The table axis of a benchtop gantry robot is a 568 mm long aluminium channel, carried at two places on a welded steel frame. Design the seat at each place.

Take the middle of the seat's top face as datum, with x across the channel. The channel's flat underside is 96 mm wide and rests on the seat. Two M5 countersunk screws come down through its 8 mm floor at x = ±14.5 and reach 8 mm below it. Two upright deck ribs, each 2 mm thick, also stand on the seat at x = ±51. Below is the open end of an upright steel tube, 80 mm in x by 40 mm, with a 3 mm wall; it is cut to suit your part and welded to it.

With the table at one end, a seat carries up to about 160 N. The drive can push the channel lengthwise with up to 1.1 kN, shared by both seats. The two top faces must lie in one plane after welding. We need 600 a year.

The part has to be welded to a steel tube and still give a true plane, so it is S235 plate, cut by laser 2 mm too thick. Once the frame is welded, all pads are faced to 10 mm and drilled in one set-up, which removes the welding distortion.

The plate is 108 × 54 mm. The width takes the ribs, whose outer faces lie at x = ±52, with 2 mm to spare. The depth leaves a 7 mm ledge on each long side of the 40 mm tube for the weld.

Two M5 threads at ±14.5 mm go right through. The screws use 8 mm of the 10 mm; below, the holes open into the hollow tube. If the 1.1 kN is shared by the four screws of both pads, each takes 275 N. The corners have a radius of 3 mm.

The part in CadQuery (millimetres):

```python
"""Bed pad. The origin is the middle of its underside; the brief's datum, on the top face, is at z = 10."""

import cadquery as cq

BOTH = (-1, 1)
PAD_T = 10
BED_PAD, BED_BOLT_X = (108, 54), 14.5

result = (
    cq.Workplane("XY")
    .box(*BED_PAD, PAD_T, centered=(True, True, False))
    .edges("|Z")
    .fillet(3)
    .faces(">Z")
    .workplane(origin=(0, 0, PAD_T))
    .pushPoints([(BED_BOLT_X * i, 0) for i in BOTH])
    .hole(5)
)
```
